Four of these hold a spinning laser scanner above a robot's deck, so we need forty a year.

Measure from the top of the chassis floor. The floor is 2 mm sheet, and an M3 x 8 screw comes up through it into the part. Deck covers, 3 mm thick, lie from 44 to 47 mm. They have 5.1 mm holes or slots here, and one inner corner of a cover needs something to rest on at 44 mm. The scanner's plate sits at 70 mm, held by an M2.5 x 8 screw that passes through 4 mm of plastic.

Someone may push the scanner sideways with 50 N, shared by the four, acting 74 mm up. The covers are brittle and must not take that push. Wiring and boards stand close by under the deck, so keep within 12 mm across there. Indoor use.

If the part were split at the deck, the cover would be clamped between the halves and take every push. So it is one piece, 70 mm long, passing through the cover with 0.3 mm clearance all round.

It starts as 8 mm hexagon bar in 6061-T6. The lower 44 mm stays hexagonal, so a spanner can hold it while the floor screw is tightened, and the step at the top is the shoulder the cover rests on. Above that it is turned to 4.5 mm.

That diameter leaves a wall round the top thread and bears the push easily: 12.5 N x 30 mm above the shoulder, over a section modulus of 8.9 mm³, gives 42 MPa. The alloy yields at about 276.

The foot is tapped M3, 8 mm deep, for the 6 mm of screw that enters. The top is tapped M2.5, 7 mm deep, for 4 mm of screw, with 1 mm of wall round the thread.

The model, in build123d:

```python
"""Lidar post."""

from build123d import *

M3 = 3
M3_CORE = 2.5
M25 = 2.5
M25_CORE = 2.05
LEAD_IN = 0.3
PAN_Z = 17
PAN_T = 2
FLOOR_Z = PAN_Z + PAN_T
WALL_Z, COVER_T = 63, 3
POST_D = 4.5
POST_L = 23
POST_TAP = 7
PILLAR_AF, PILLAR_L, PILLAR_TAP = 8, WALL_Z - FLOOR_Z, 8  # the part of a post under the deck
POST_TOP = PILLAR_L + COVER_T + POST_L


def turned(*outline, mode=Mode.ADD):
    """Revolves an outline of (radius, z) about z."""
    with BuildSketch(Plane.XZ) as section:
        Polygon(*outline, align=None)
    revolve(section.sketch, Axis.Z, mode=mode)


def tapped_end(z, way, d, core, depth):
    """Outline of a blind tapped hole that enters at z, from its mouth to the axis."""
    drilled = depth + 2
    return [(d / 2, z), (d / 2, z + way * depth), (core / 2, z + way * depth), (core / 2, z + way * drilled), (0, z + way * (drilled + 0.3 * core))]


# One piece from the floor to the lidar. Under the deck it is a hexagon for a spanner, and a cover's inner corner lies on that shoulder
flat, r = PILLAR_AF / 2, POST_D / 2
with BuildPart() as post:
    turned(*tapped_end(0, 1, M3, M3_CORE, PILLAR_TAP)[::-1], (flat, 0), (flat + 1, 1), (flat + 1, PILLAR_L), (r, PILLAR_L), (r, POST_TOP - LEAD_IN), (r - LEAD_IN, POST_TOP),
           *tapped_end(POST_TOP, -1, M25, M25_CORE, POST_TAP))
    with BuildSketch():
        RegularPolygon(flat, 6, major_radius=False)
    extrude(amount=POST_TOP, mode=Mode.INTERSECT)

result = post.part
```
